- First pinion of a servo's gear train, on a motor that stalls at 7.5 mN m and runs at up to 27,500 rpm.
- Datum: the pinion's lower end, on the motor's axis; mm.
- Shaft: 2.00 diameter, plain, ending at z 2.2. An anvil can back it during fitting.
- Mating wheel: 60 teeth, module 0.25, 20°, profile shift -0.1, axis 9.3 away, face from z 1.2 to 2.0. It is lowered into mesh from above. The ratio is 60:14.
- Room: a bore 4.6 across at its narrowest, closed at z 2.4.
- Greased, -20 to 60 °C.
- The shop's gear hobs stop at module 0.3.
- 50,000 a year.

Module 0.25 is finer than the shop can hob, so the 14 teeth are metal injection moulded in 42CrMo4, then phosphated. The hole is cored, and reamed afterwards, because only the bore needs a closer size than moulding gives.

At 1.99 it is 0.01 tight on the shaft and grips along nearly its whole 2.2 mm, although the wheel uses only 0.8 of it. Between bore and tooth roots stand 0.47 mm of steel. The tooth force is small, 7.5 / 1.75 = 4.3 N.

The teeth are shifted outward by 0.1, to a tip of 4.1, which leaves 0.25 a side in the narrowest part of the room. Their upper ends are bevelled 0.2, so the wheel finds its way in from above. A countersink at the lower end starts the pinion on the shaft.

CAD program (OpenSCAD, mm):

```openscad
// Motor pinion.

$fn = 96;
eps = 0.01;

pressure_angle = 20;
backlash = 0.02;

motor_pinion_module = 0.25;
motor_pinion_teeth = 14;
motor_pinion_shift = 0.1;
motor_pinion_tip = 4.1;
edge = 0.1;
motor_pinion_face = 2.2;
motor_pinion_bore = 1.99;

flank_steps = 20;
root_steps = 8;

// The involute function, in degrees
function inv(angle) = tan(angle) * 180 / PI - angle;

// The involute gaps between the teeth. A tooth points along +X.
module tooth_gaps(mod, teeth, shift, tip) {
    pitch_r = mod * teeth / 2;
    root_r = pitch_r - (1.25 - shift) * mod;
    tooth = mod * (PI / 2 + 2 * shift * tan(pressure_angle)) - backlash;

    function half(r) =
        180 / teeth - tooth / (2 * pitch_r) * 180 / PI - inv(pressure_angle)
        + inv(acos(min(1, pitch_r * cos(pressure_angle) / r)));
    function flank(r, side) = [r * cos(half(r)), side * r * sin(half(r))];

    foot_r = root_r + 0.2 * mod;
    top_r = tip / 2 + 0.01;
    radii = [for (k = [0 : flank_steps]) foot_r + (top_r - foot_r) * k / flank_steps];
    foot = flank(foot_r, 1);

    gap = concat(
        [for (k = [0 : flank_steps]) flank(radii[k], -1)],
        [[top_r + mod, 0]],
        [for (k = [0 : flank_steps]) flank(radii[flank_steps - k], 1)],
        // The root is a parabola from foot to foot
        [for (k = [1 : 2 * root_steps - 1])
            let (u = 1 - k / root_steps)
            [root_r + (foot[0] - root_r) * u * u, foot[1] * u]]
    );

    for (k = [0 : teeth - 1])
        rotate(360 * (k + 0.5) / teeth)
            polygon(gap);
}

// Moulded in steel, not hobbed in brass, as its teeth are finer than the finest hob
module pinion() {
    a = motor_pinion_bore / 2;
    b = motor_pinion_tip / 2;

    difference() {
        rotate_extrude()
            polygon([
                [a + 1.5 * edge, 0],
                [b, 0],
                [b, motor_pinion_face - 2 * edge],
                [b - 2 * edge, motor_pinion_face],
                [a, motor_pinion_face],
                [a, 1.5 * edge]
            ]);
        translate([0, 0, -eps])
            linear_extrude(motor_pinion_face + 2 * eps)
                tooth_gaps(motor_pinion_module, motor_pinion_teeth,
                           motor_pinion_shift, motor_pinion_tip);
    }
}

pinion();
```
